The barrel of a sealant gun turns on this screw, which also ties it to the handle against a pull of up to 3.75 kN. From the handle's front face, an M14 × 1.5 tapped hole with 17.5 mm of thread runs back; ahead of the face lie a 2 mm collar floor and a 5 mm cup floor with a 17 mm bore, both of which must stay free to turn, then a wave washer of 17 × 30 mm that needs a gap of 0.7 mm. An 8 mm push rod slides through the middle, a return spring of 9.6 mm inside and 11.8 mm outside diameter bears on the screw's end 15 mm behind the face, and 50,000 screws a year are fitted from inside the cup.

The screw must be tight while the parts on it stay loose, so it has a shoulder. Its plain 16.8 mm shank is 2 + 5 + 0.7 = 7.7 mm long. It seats hard on the handle and sets the washer's gap without any adjustment.

An 8.2 mm bore lets the rod through and helps to guide it. The weakest section is the 11.8 mm thread relief: 3,750 N over 56.5 mm² is 66 MPa, which is low for 23MnB4 bolt steel. The blank is headed, then bored and threaded on a lathe.

The hexagon is 27 mm across flats, so a socket can reach it inside the cup, and it covers most of the washer. It is only 4 mm high, because it takes length from the pack's room. The thread is 15 mm long overall, and its flat end is wide enough to seat the spring.

CAD program (CadQuery, mm):

```python
"""Swivel screw."""

import math

import cadquery as cq

COLLAR_FLOOR = 2
CUP_FLOOR = 5
SCREW_AF, SCREW_HEAD, SCREW_SHANK_D = 27, 4, 16.8
SCREW_D = 14
SCREW_L = 15
SCREW_CHAMFER, SCREW_RELIEF = 0.8, (11.8, 2)
WASHER_GAP = 0.7
SCREW_SHANK_L = COLLAR_FLOOR + CUP_FLOOR + WASHER_GAP
GUIDE_D = 8.2

relief_r, relief_l = SCREW_RELIEF[0] / 2, SCREW_RELIEF[1]
screw = (
    cq.Workplane("XY", origin=(0, 0, -SCREW_SHANK_L - SCREW_HEAD))
    .polygon(6, SCREW_AF / math.cos(math.pi / 6))
    .extrude(SCREW_HEAD)
    .faces(">Z").workplane()
    .circle(SCREW_SHANK_D / 2)
    .extrude(SCREW_SHANK_L)
    .faces(">Z").workplane()
    .circle(relief_r)
    .extrude(relief_l)
    .faces(">Z").workplane()
    .circle(SCREW_D / 2)
    .extrude(SCREW_L - relief_l)
    .faces(">Z").edges()
    .chamfer(SCREW_CHAMFER)
    .faces(">Z").workplane()
    .hole(GUIDE_D)
)

result = screw
```
